This upright carries a robot arm inside a control cabinet. It is welded between a lower plate 320 mm square and an upper plate 310 mm square, whose facing sides are 811 mm apart. Heights count from the lower plate, and sideways sizes from the upright's axis. A cable bundle 16.5 mm across enters the front 240 to 280 mm up and leaves through the upper plate. A bracket needs two M6 threads in the right face, 600 mm up, 70 and 30 mm forward of the axis; an earth lead needs an M5 thread in the front, 460 mm up and 30 mm to the right. Emergency stops bend the upright with 2400 N m, and its bending may move the tool, 1.76 m out, by no more than 1 mm. Yearly need: 100.

Stiffness decides the section, not strength. I choose a square S235 tube, 200 x 200 x 8. With 2400 N m over its whole length, its top turns by 2.4e6 × 811 / (210,000 × 36.2e6) = 0.26 mrad, which is 0.45 mm at the tool. Stress is only about 7 MPa. A 120 mm tube with the same wall would give over 2 mm.

A closed box also resists the arm's twist, and its hollow is the cable's way up. Flat faces suit the bracket and the earth lead better than a round tube.

The tube is stock section, sawn to 811 mm, then drilled and tapped. The cable hole is 25 mm, 260 mm up in the front wall. That leaves room for a rubber grommet round the bundle. The 8 mm wall takes the M6 and M5 threads directly, so no nuts have to be held inside a closed column.

The model, in CadQuery:

```python
"""Column."""

import cadquery as cq

CABLE_HOLE = 25
COLUMN_W, COLUMN_WALL, COLUMN_CORNER, COLUMN_PLATE_T = 200, 8, 16, 20
COLUMN_SKIM = 1.5
COLUMN_CABLE_Z, COLUMN_EARTH = 260, (30, 480)
STAY_Z = 620
STAY_SCREWS = (-70, -30)
CABINET_H = 855
SHEET_T = 2
ROOF_GAP = 3.5
COLUMN_H = CABINET_H - SHEET_T - ROOF_GAP
COLUMN_LENGTH = COLUMN_H + COLUMN_SKIM - 2 * COLUMN_PLATE_T
EARTH_M = 5

STAY_THREADS = [(y, STAY_Z - COLUMN_PLATE_T) for y in STAY_SCREWS]
EARTH_THREAD = (COLUMN_EARTH[0], COLUMN_EARTH[1] - COLUMN_PLATE_T)


def box_section(width, height, wall, corner, length):
    outer = cq.Workplane("XY").rect(width, height).extrude(length).edges("|Z").fillet(corner)
    inner = (
        cq.Workplane("XY")
        .rect(width - 2 * wall, height - 2 * wall)
        .extrude(length)
        .edges("|Z")
        .fillet(corner - wall)
    )
    return outer.cut(inner)


front = cq.Workplane("XZ", origin=(0, -COLUMN_W / 2, 0))
side = cq.Workplane("YZ", origin=(COLUMN_W / 2, 0, 0))

column = (
    box_section(COLUMN_W, COLUMN_W, COLUMN_WALL, COLUMN_CORNER, COLUMN_LENGTH)
    .copyWorkplane(front)
    .pushPoints([(0, COLUMN_CABLE_Z)])
    .circle(CABLE_HOLE / 2)
    .cutBlind(-COLUMN_WALL)
    .copyWorkplane(side)
    .pushPoints(STAY_THREADS)
    .circle(6 / 2)
    .cutBlind(-COLUMN_WALL)
    .copyWorkplane(front)
    .pushPoints([EARTH_THREAD])
    .circle(EARTH_M / 2)
    .cutBlind(-COLUMN_WALL)
)

result = column
```
